In a spring-applied brake, three spacers hold a fixed plate at a set distance from the magnet's yoke. They also guide the armature, which slides between yoke and plate.

- From the yoke's face to the plate: 9.8 mm, of which a standard 4 × 8 × 0.5 mm shim ring takes 0.5.
- An M4 screw passes through each spacer, on a 101 mm circle.
- The surrounding housing is 113.2 mm inside.
- The armature's open notches are cut to fit the spacer with 0.1 mm of play. They press on it with 79 N at 24 N m of braking, and slide 0.2 mm.
- The spacer must not lead the magnet's field past the armature into the plate.
- 9,000 a year.

The length sets the brake's air gap: 9.8 less the 0.5 mm shim gives 9.3 mm. A plain turned sleeve holds that length well and is quick to make from bright bar.

Ordinary steel would bridge the field from yoke to plate, so the spacer is stainless 303, which is practically non-magnetic and turns freely.

The outside is 8 mm, the same as the shim, so neither stands out past the other. On the 101 mm circle it reaches 54.5 mm from the axis, 2.1 mm inside the housing. The bore is 4.5 mm, which clears the M4 screw and leaves a wall of 1.75 mm.

Both outer edges are chamfered 0.3 mm, so that the armature's notches start over them easily.

CAD program (OpenSCAD, mm):

```openscad
// Brake spacer.

$fn = 96;

CLEAR = [[2.5, 2.9], [3, 3.4], [4, 4.5], [5, 5.5]];
AIR_GAP = 0.2;  // the gap is set within 0.05, and set again when it has worn to 0.35, by shims on each spacer
SHIM_T = 0.5;
ARMATURE_T = 5.8;
DISC_T = 1.8;
LINING_T = 1;
SPACER_D = 8;
SPACER_LEAD = 0.3;
GUIDE_SCREW = 4;
SPACER_L = AIR_GAP + ARMATURE_T + DISC_T + 2 * LINING_T - SHIM_T;


// A ring about z, with a lead-in on its two outer edges.
module ring(inside, outside, z0, z1, lead) {
    a = inside / 2;
    b = outside / 2;
    rotate_extrude()
        polygon([
            [a, z0], [b - lead, z0], [b, z0 + lead],
            [b, z1 - lead], [b - lead, z1], [a, z1]
        ]);
}


ring(lookup(GUIDE_SCREW, CLEAR), SPACER_D, 0, SPACER_L, SPACER_LEAD);
```
